A robot arm's first joint turns everything above it through this piece, with 395 N m peak torque and 430 N m of tilt. Heights are from the face of the reducer's output, a Ø110 disc 3 mm proud of its fixed housing, with twelve M6 threads on Ø96 from 15° and a Ø5 dowel 48 mm out at 90°; a loose stop ring lies 2.7 mm below that face. The shoulder seats at 14 mm, with a Ø120 bore, four M10 bolts at (±64, ±62) mm and a Ø5 dowel 84 mm out at 270°. On the axis the piece holds a cable tube with a Ø31.5 end and 29 mm bore. At 77.5 mm and 104° it holds a hardened Ø16 pin that pushes the ring with 5.1 kN. A Ø6 setting pin must pass 97 mm out at 180°. All this turns inside a Ø202 mouth; 800 are needed a year.

Torque, tilt and a pressed pin loaded with 5.1 kN call for steel, so I turn it from C45 and drill it in a jig. The rim is Ø198, which leaves 2 mm all round in the mouth.

It is 16 mm thick and reaches 2 mm below the output's face. A Ø110 recess there centres it on the disc, with 1 mm left to the fixed housing and 0.7 mm to the ring. The same thickness gives the M10 bolts a full thread and the pin a long grip; the pin's hole is 0.03 mm under size.

On top, a spigot 3 mm high and 0.12 mm under Ø120 centres the shoulder. The tube's bore ends at a Ø29 lip, so the tube has a positive stop and the cables meet no step. A 10 mm wide notch in the rim lets the setting pin through. The finish is blackening, which leaves the fits almost unchanged.

The part in build123d (millimetres):

```python
"""J1 output flange, drawn at its height in the robot: z = 0 is the underside of the base, and the face of the reducer's output lies at z = 208."""

import math
from functools import cache
from typing import NamedTuple
from build123d import *

LEAD = 0.5  # lead-in chamfer
WIDE_FIT = 0.12
DOWEL_GRIP = 0.02
PITCH = {2.5: 0.45, 3: 0.5, 4: 0.7, 5: 0.8, 6: 1, 8: 1.25, 10: 1.5}
CORE_DRILL = {2.5: 2.05, 3: 2.5, 4: 3.3, 5: 4.2, 6: 5, 8: 6.8, 10: 8.5}
CLEAR = {2.5: 2.9, 3: 3.4, 4: 4.5, 5: 5.5, 6: 6.6, 8: 9, 10: 11}
POINT, BREAKOUT = 0.182, 0.5  # height of a 140 degree drill point, per diameter; how far a drill passes its depth


def top(z, x=0, y=0):
    return Plane((x, y, z), (1, 0, 0), (0, 0, 1))


def under(z, x=0, y=0):
    return Plane((x, y, z), (-1, 0, 0), (0, 0, -1))


def rear(x, y=0, z=0):
    return Plane((x, y, z), (0, 1, 0), (1, 0, 0))


def moved(place, face):
    return Plane(place * face.location)


def polar(diameter, angles):
    return tuple((diameter / 2 * math.cos(math.radians(a)), diameter / 2 * math.sin(math.radians(a))) for a in angles)


def circle_of(diameter, count, start=0):
    return polar(diameter, [start + 360 * k / count for k in range(count)])


def pairs(*spots):
    """Each spot and its mirror image, left and right."""
    return tuple((side * x, y) for x, y in spots for side in ((-1, 1) if x else (1,)))


CENTRE = ((0, 0),)


class Holes(NamedTuple):
    """Holes from a face: "drill", "tap" (blind), "tap through", "ream", "sink" (flat floor), "dimple" or "bore" (a seat with a lead-in)."""
    kind: str
    face: Plane
    spots: tuple
    d: float
    depth: float
    countersink: float = 0


class Flat(NamedTuple):
    """A milled face: all is taken off up to height, within a rounded rectangle, but for a spigot of diameter keep."""
    face: Plane
    width: float
    length: float
    radius: float
    height: float
    keep: float = 0


def revolved(profile):
    """A solid about z from (radius, z) corners."""
    with BuildPart() as solid:
        with BuildSketch(Plane.XZ):
            with BuildLine():
                Polyline(*profile, close=True)
            make_face()
        revolve(axis=Axis.Z)
    return solid.part


def chamfered(corners):
    """Breaks each corner given as (radius, z, size)."""
    out = []
    for k, corner in enumerate(corners):
        if len(corner) == 2:
            out.append(corner)
            continue
        for other in (corners[k - 1], corners[(k + 1) % len(corners)]):
            share = corner[2] / math.dist(corner[:2], other[:2])
            out.append(tuple(a + (b - a) * share for a, b in zip(corner[:2], other[:2])))
    return out


def pilot_drill(kind, d, depth):
    """For a tapped or reamed hole: how deep tap or reamer go, and the size and depth of the drill before them."""
    if kind == "ream":
        return depth + 1, round(d - 0.2, 1) if d < 13 else round(d) - 0.25, depth + 2
    full = depth + 2 * PITCH[d] * (kind == "tap through")
    return full, CORE_DRILL[d], full + (3 if kind == "tap" else 2) * PITCH[d]


@cache
def hole_shape(kind, d, depth, countersink):
    r = d / 2
    if kind == "bore":
        return revolved([(0, 0), (r + LEAD, 0), (r, -LEAD), (r, -depth), (0, -depth)])
    if kind == "sink":
        return revolved([(0, 0), (r, 0), (r, -depth), (0, -depth)])
    if kind == "dimple":
        return revolved([(0, 0), (r, 0), (r, -depth), (0, -depth - 0.3 * d)])
    if kind == "drill":
        return revolved([(0, 0), (r, 0), (r, -depth - BREAKOUT), (0, -depth - BREAKOUT - POINT * d)])
    full, core, end = pilot_drill(kind, d, depth)
    mouth = [(countersink / 2, 0), (r, r - countersink / 2)] if countersink else [(r, 0)]
    return revolved([(0, 0), *mouth, (r, -full), (core / 2, -full), (core / 2, -end), (0, -end - POINT * core)])


def outline(width, length, radius):
    with BuildSketch() as sketch:
        if radius == 0:
            Rectangle(width, length)
        elif 2 * radius >= max(width, length):
            Circle(radius)
        elif 2 * radius >= min(width, length):
            SlotOverall(max(width, length), 2 * radius, rotation=90 * (length > width))
        else:
            RectangleRounded(width, length, radius)
    return sketch.sketch


def prism(face, sketch, amount, taper=0, edge=0):
    """The sketch raised from a face, with draft and a rounded end."""
    with BuildPart() as solid:
        extrude(sketch.face(), amount, dir=(0, 0, 1), taper=taper)
        if edge:
            fillet(solid.faces().sort_by(Axis.Z)[-1].edges(), edge)
    return solid.part.solid().moved(face.location)


def cut(*solids):
    add(list(solids), mode=Mode.SUBTRACT)


def machine(*features):
    """Takes milled faces and holes off the piece that is being built."""
    for feature in features:
        if isinstance(feature, Flat):
            sketch = outline(feature.width, feature.length, feature.radius)
            cut(prism(feature.face, sketch - outline(feature.keep, feature.keep, feature.keep / 2) if feature.keep else sketch, feature.height))
        else:
            with Locations(feature.face), Locations(*feature.spots):
                add(hole_shape(feature.kind, feature.d, feature.depth, feature.countersink), mode=Mode.SUBTRACT)


class Motor(NamedTuple):
    """Face at z = 0, shaft up, sockets toward +x or on the rear end."""
    watts: int
    torque: float
    side: float
    pilot: float
    circle: float
    screw: float
    flange: float
    shaft: float
    shaft_length: float
    key: float
    stator: float
    brake: float
    encoder: float
    encoder_d: float
    grams: int
    end_screw: float = 0  # thread in the end of the shaft
    rear_sockets: bool = False

    @property
    def spots(self):
        return circle_of(self.circle, 4, 45)

    @property
    def sockets(self):
        """Middles of the power socket and the encoder socket."""
        if self.rear_sockets:
            return tuple((SOCKET_WIDTH - 2, side * (SOCKET_WIDTH / 2 + 2), -self.stator - self.brake - self.encoder - SOCKET / 2) for side in (1, -1))
        return (self.side / 2 + SOCKET / 2, 0, -self.stator - self.brake / 2), (self.encoder_d / 2 + SOCKET / 2, 0, -self.stator - self.brake - self.encoder / 2)

    @property
    def end_tap(self):
        return Holes("sink", top(self.shaft_length), CENTRE, self.end_screw, 2.4 * self.end_screw)


SOCKET = 6
SOCKET_WIDTH = 12


class Reducer(NamedTuple):
    """Flange from z = 0 up; the output faces up, the input down."""
    size: int
    ratio: int
    flange_d: float
    flange: float
    body_d: float
    back: float
    nose: float
    proud: float
    flange_screw: float
    flange_spots: tuple
    output_d: float
    output_screw: float
    output_spots: tuple
    bore: float
    grams: int
    tilt: int  # N m that its crossed roller bearing is rated for
    hub_d: float = 0
    spigot: float = 0
    hub_screw: float = 0
    hub_spots: tuple = ()
    motor: Motor = None
    tube: float = 0  # how far the output's cable tube stands out of the input hub
    nose_d: float = 0  # where it is not body_d
    sunk: float = 0  # depth of the counterbores in the flange
    port: tuple = ()  # radius and angle of the grease port: on the back, or on the flange's rim
    drain: float = 0  # thread of the oil drain: through the output on its screw circle, opposite the dowel
    slip: float = 0  # play of the dowel in the output, where it is not the usual 0.03

    @property
    def out(self):
        return self.flange + self.nose + self.proud

    @property
    def hub(self):
        return -self.back - 1

    @property
    def pitch_r(self):
        return self.size * 1.27

    @property
    def roller(self):
        return self.size / 10 - 0.4

    @property
    def output_taps(self):
        return Holes("sink", top(self.out), self.output_spots, self.output_screw, 2.2 * self.output_screw)

    @property
    def dowel(self):
        """Diameter and length of the pin that clocks the output; half of it stands out."""
        return (DOWEL, DOWEL_LENGTH) if self.size >= 25 else SMALL_DOWEL

    @property
    def dowel_spots(self):
        return ((0, math.hypot(*self.output_spots[0])),)

    def dowel_hole(self, face, depth):
        """In the piece that the output drives: the dowel is pressed into that on the bench, and slips into the output."""
        return Holes("ream", face, self.dowel_spots, self.dowel[0] - DOWEL_GRIP, depth)

    @property
    def port_tap(self):
        r, angle = self.port
        return Holes("sink", moved(Rot(0, 0, angle), rear(r, 0, self.flange / 2) if 2 * r == self.flange_d else under(-self.back, r)), CENTRE, GREASE_WAY if self.motor else NIPPLE, PORT_DEPTH)

    @property
    def drain_tap(self):
        return Holes("sink", top(self.out), tuple((x, -y) for x, y in self.dowel_spots), self.drain, self.out - self.levels[2])

    @property
    def hub_taps(self):
        return Holes("sink", under(self.hub), self.hub_spots, self.hub_screw, 2.2 * self.hub_screw)

    @property
    def motor_taps(self):
        return Holes("sink", under(-self.back), self.motor.spots, self.motor.screw, 2.2 * self.motor.screw)

    @property
    def levels(self):
        """Start and end of the toothed band, floor of the cup, middle of the rollers."""
        start, floor = -self.back + (5 if self.motor else 2.5), self.out - 2.2 * self.output_screw - 2
        return start, start + (floor - start) * 0.55, floor, (floor + self.out - self.proud - 2) / 2


DOWEL = 5
DOWEL_LENGTH = 12
SMALL_DOWEL = (3, 8)
NIPPLE = 4
PORT_DEPTH = 6.5
GREASE_WAY = 2.5
R1 = Reducer(32, 80, 148, 19.5, 113, 14, 19.5, 3, 5, circle_of(137, 16, 11.25), 110, 6, circle_of(96, 12, 15), 36, 4900, 580, 78, 39, 4, circle_of(68, 6), nose_d=126, sunk=6, port=(74, 112.5))
BASE_TOP = 221
J1_SEAT = 166
MOUTH = 202
J1_PIN, J1_PIN_GRIP, J1_PIN_R, J1_PIN_AT = (16, 32), 0.03, 77.5, 104
J1_ORIGIN_R = 97
J1_OUT = J1_SEAT + R1.out
SHOULDER_FOOT = BASE_TOP + 1
TUBE_D = 32
TUBE_WALL = 1.5
TUBE_SEAT = 31.5
SHOULDER_PILOT, SHOULDER_BOLTS, SHOULDER_DOWEL, ORIGIN_NOTCH = 120, pairs((64, 62), (64, -62)), ((0, -84),), 10
OUTPUT_FLANGE = chamfered([(TUBE_D / 2 - TUBE_WALL, SHOULDER_FOOT), (TUBE_D / 2 - TUBE_WALL, SHOULDER_FOOT + 3, 1.5), ((SHOULDER_PILOT - WIDE_FIT) / 2, SHOULDER_FOOT + 3, LEAD), ((SHOULDER_PILOT - WIDE_FIT) / 2, SHOULDER_FOOT), (MOUTH / 2 - 2, SHOULDER_FOOT, LEAD),
                           (MOUTH / 2 - 2, J1_OUT - 2, LEAD), (R1.output_d / 2, J1_OUT - 2, LEAD), (R1.output_d / 2, J1_OUT), (TUBE_SEAT / 2, J1_OUT, LEAD), (TUBE_SEAT / 2, SHOULDER_FOOT)])
OUTPUT_FLANGE_CUTS = {
    "Output screw holes": Holes("drill", top(SHOULDER_FOOT + 3), R1.output_spots, CLEAR[R1.output_screw], SHOULDER_FOOT + 3 - J1_OUT),
    "Shoulder threads": Holes("tap through", top(SHOULDER_FOOT), SHOULDER_BOLTS, 10, SHOULDER_FOOT + 2 - J1_OUT),
    "Dowel hole": Holes("ream", top(SHOULDER_FOOT), SHOULDER_DOWEL, DOWEL - DOWEL_GRIP, SHOULDER_FOOT + 2 - J1_OUT),
    "Output dowel hole": R1.dowel_hole(top(SHOULDER_FOOT + 3), SHOULDER_FOOT + 3 - J1_OUT),
    "Stop pin hole": Holes("ream", top(SHOULDER_FOOT), polar(2 * J1_PIN_R, [J1_PIN_AT]), J1_PIN[0] - J1_PIN_GRIP, SHOULDER_FOOT + 2 - J1_OUT),
    "Origin pin notch": Flat(top(J1_OUT - 2.5, -J1_ORIGIN_R - ORIGIN_NOTCH / 2), 2 * ORIGIN_NOTCH, ORIGIN_NOTCH, ORIGIN_NOTCH / 2, SHOULDER_FOOT + 2.5 - J1_OUT),
}
profile = OUTPUT_FLANGE
cuts = OUTPUT_FLANGE_CUTS

with BuildPart() as piece:
    add(revolved(profile))
    machine(*cuts.values())

result = piece.part
```
